Design a folding rotor blade for a cargo drone, turning anticlockwise seen from above, two to a rotor.

Datum: the pivot axis, 67 mm outside the rotor axis; x outward.

- It pivots on a steel sleeve 12 mm across, between washers 55 mm across and 26.2 mm apart.
- A disc spring, 25 mm across, and its shim need 1.65 mm under the upper washer.
- A fixed 5 mm pin stands 5 mm into the root from below, 17 mm from the pivot toward the rotor axis. It must stop the blade at 90° each way.
- The next rotor's axis is 1,530 mm away.
- Lift 123 N at about 1,650 rpm, up to 270 N at 2,400 rpm, where the outward pull is about 6 kN.
- No flutter up to 2,400 rpm, also warm and damp.
- Hirers break blades, so it must be cheap. 480 a year.

Price and number point to injection moulding, in PA6-GF30. The tip lies 643 mm from the pivot, so two neighbouring discs clear each other by about 109 mm.

The blade is widest, about 109 mm seen from above, near the root and twists for a pitch of 22 inches. Its section is full in the front half and thin behind. This stiffens it in twist and moves its mass forward, both against flutter. The margin must still be proved by spinning.

The root is 56 mm across and 26 mm high, cored from both faces to avoid thick lumps. Lift tips the outward pull onto the lower end of the bore, so the boss is 23 mm across below the web and 18 mm above.

Four ribs carry the pull from boss to blade and fade out 150 mm from the pivot. A cross rib, about 2.5 mm beyond the pivot's centre, meets the stop pin after a quarter turn either way. A shallow 26 mm recess on top holds the spring.

The model, in CadQuery:

```python
"""Anticlockwise blade."""

import cadquery as cq

SIDES = (-1, 1)  # the two ways along an axis; in the root, below and above the web
ROOT_D = 56
ROOT_H = 26
SLEEVE_OD, STOP_R, STOP_D, ROOT_FLOAT = 12, 17, 5, 0.2
ROOT_BOSS_DS = (23, 18)  # the boss round the sleeve, below and above the web: lift shifts the blade's pull onto its lower end
DISC_SPRING_OD = 25
SPRING_ROOM = 1.15
SHIM_T = 0.5
BLADE_ROWS = [(20, 21, 0, -21, 0, 4.8), (42, 24, 2, -28, -2, 4.8), (80, 33, 9, -50, -13, 5.2), (135, 41, 15, -68, -25, 6.4), (210, 41, 15, -67, -18, 6.6),
              (320, 37, 14, -55, -7, 6.6), (440, 30, 13, -42, 0, 6.5), (545, 20, 12, -33, 4, 6), (610, 5, 11, -31, 6.5, 4.4), (643, -18, 9, -31, 7.6, 2.6)]
BLADE_SECTION = [(0, 0), (0.03, 0.65), (0.12, 0.96), (0.28, 1), (0.45, 0.86), (0.6, 0.38), (0.8, 0.06), (1, 0)]
BLADE_LAND, BLADE_CAMBER, NECK_RIBS, NECK_RIB_T, NECK_RIB_H, NECK_RIB_TO = 1.1, 0.04, (-STOP_R, -6, 6, STOP_R), 2.6, 24, 150
DRAFT = 0.01


def turned(profile):
    """A body of revolution about z through (diameter, z) points."""
    return cq.Workplane("XZ").polyline([(d / 2, z) for d, z in profile]).close().revolve(360, (0, 0, 0), (0, 1, 0))


SPRING_FLOOR = ROOT_H / 2 + ROOT_FLOAT - SPRING_ROOM - SHIM_T  # in the root


def foil_line(row, face):
    """Points along the chord of one blade row: face 1 is its back, -1 its underside, 0 its camber line."""
    x, lead_y, lead_z, trail_y, trail_z, t = row
    camber = 4 * BLADE_CAMBER * (lead_y - trail_y) * min((x - BLADE_ROWS[0][0]) / 100, 1)
    half = lambda full: (BLADE_LAND + (t - BLADE_LAND) * full) / 2
    return [cq.Vector(x, lead_y + (trail_y - lead_y) * u, lead_z + (trail_z - lead_z) * u + camber * u * (1 - u) + face * half(full)) for u, full in BLADE_SECTION]


def foil(row):
    back, under = foil_line(row, 1), foil_line(row, -1)[::-1]
    curve = lambda points: cq.Edge.makeSpline(points, parameters=list(range(len(points))))
    return cq.Wire.assembleEdges([curve(back), cq.Edge.makeLine(back[-1], under[0]), curve(under), cq.Edge.makeLine(under[-1], back[0])])


def rib_section(x, y, z, height):
    """A rib through the blade's neck, drafted toward both halves of the mould."""
    half = [(NECK_RIB_T / 2 - DRAFT * height / 2, -height / 2), (NECK_RIB_T / 2, 0), (NECK_RIB_T / 2 - DRAFT * height / 2, height / 2)]
    return cq.Wire.makePolygon([cq.Vector(x, y + side * aside, z + side * up) for side in SIDES for aside, up in half], close=True)


def make_anticlockwise_blade():
    """Built about its pivot. The root is cored from both faces; the stop pin meets its cross ribs."""
    blade = cq.Workplane(obj=cq.Solid.makeLoft([foil(row) for row in BLADE_ROWS]))
    blade = blade.union(turned([(0, -ROOT_H / 2), (ROOT_D - 0.5, -ROOT_H / 2), (ROOT_D, 0), (ROOT_D - 0.5, ROOT_H / 2), (0, ROOT_H / 2)]))
    for y in NECK_RIBS:
        blade = blade.union(cq.Workplane(obj=cq.Solid.makeLoft(
            [rib_section(BLADE_ROWS[0][0], y, 0, NECK_RIB_H), rib_section(NECK_RIB_TO, y, 4 + y / 3, 1)], True)))

    for up, boss in zip(SIDES, ROOT_BOSS_DS):
        core = turned([(boss + 0.4, up * 1.8), (ROOT_D - 6.8, up * 1.8), (ROOT_D - 6.4, up * 14), (boss, up * 14)])
        cross_rib = (
            cq.Workplane("XZ")
            .polyline([(STOP_D / 2 - 0.1, 0), (STOP_D / 2 + 2.9, 0), (STOP_D / 2 + 2.7, up * 15), (STOP_D / 2 + 0.1, up * 15)])
            .close()
            .extrude(ROOT_D / 2, both=True)
        )
        core = core.cut(cross_rib)
        for y in NECK_RIBS:  # the neck's ribs run on to the boss, and the outer two back the cross ribs where the pin meets them
            tip, foot = NECK_RIB_T / 2, NECK_RIB_T / 2 + DRAFT * 15
            rib = (
                cq.Workplane("YZ", origin=(STOP_D / 2 + 1, 0, 0))
                .polyline([(y - foot, 0), (y + foot, 0), (y + tip, up * 15), (y - tip, up * 15)])
                .close()
                .extrude(ROOT_D / 2 - STOP_D / 2 - 1)
            )
            core = core.cut(rib)
        blade = blade.cut(core)

    blade = blade.cut(cq.Workplane("XY").circle(SLEEVE_OD / 2 + 0.1).extrude(ROOT_H / 2, both=True))
    spring_seat = cq.Workplane("XY", origin=(0, 0, SPRING_FLOOR)).circle((DISC_SPRING_OD + 1) / 2).extrude(ROOT_H - SPRING_FLOOR)
    return blade.cut(spring_seat)


result = make_anticlockwise_blade()
```
